Each of a drone's two 2.5 kg battery packs lies on a tray and must not slide forward off it in a hard landing. Design the stop at the tray's front edge. Take that edge and the tray's underside as datum. The tray is 4 mm thick and has two 3.4 mm holes, 34 mm apart and 10.5 mm behind the edge. The pack's nose is flush with the edge, and its underside is 9 mm above the datum. A 3 mm rubber pad, 14 mm high, will be glued between stop and pack. At 2 g the pack pushes with 50 N. It lives outdoors; 120 are needed a year.

A stop that reaches from under the tray to in front of the pack is an angle, and angle can be bought. A 50 mm length of 25 x 25 x 2 mm aluminium is sawn off, drilled in a jig and anodised, with no bending or milling.

One leg lies under the tray, with two 3.4 mm holes for M3 screws. The other stands 3 mm ahead of the edge, which is the pad's thickness. It reaches 23 mm above the tray's underside, so it covers the lowest 14 mm of the pack's nose. The 50 N acts about 16 mm above the bend: 0.8 N m on a section 50 mm wide and 2 mm thick gives 24 MPa, a tenth of the yield stress.

The part in CadQuery (millimetres):

```python
"""Pack lip. An angle under the tray, which stands up before the pack's nose and stops it from sliding forward.
y runs backward from the standing leg's front face, and z up from the lying leg's underside:
the tray's front edge lies at y = 5, and its underside at z = 2."""

import cadquery as cq

SIDES = (1, -1)
CLEAR = {3: 3.4, 4: 4.5, 5: 5.5}
LIP_L, LIP_W, LIP_T, LIP_PITCH, LIP_PAD_T = 50, 25, 2, 34, 3

LIP_POINTS = [(s * LIP_PITCH / 2, LIP_W / 2 + LIP_PAD_T) for s in SIDES]

lip = (
    cq.Workplane("YZ")
    .polyline([(0, 0), (LIP_W, 0), (LIP_W, LIP_T), (LIP_T, LIP_T), (LIP_T, LIP_W), (0, LIP_W)])
    .close()
    .extrude(LIP_L / 2, both=True)
    .copyWorkplane(cq.Workplane("XY", origin=(0, 0, LIP_T)))
    .pushPoints(LIP_POINTS)
    .hole(CLEAR[3], LIP_T)
)

result = lip
```
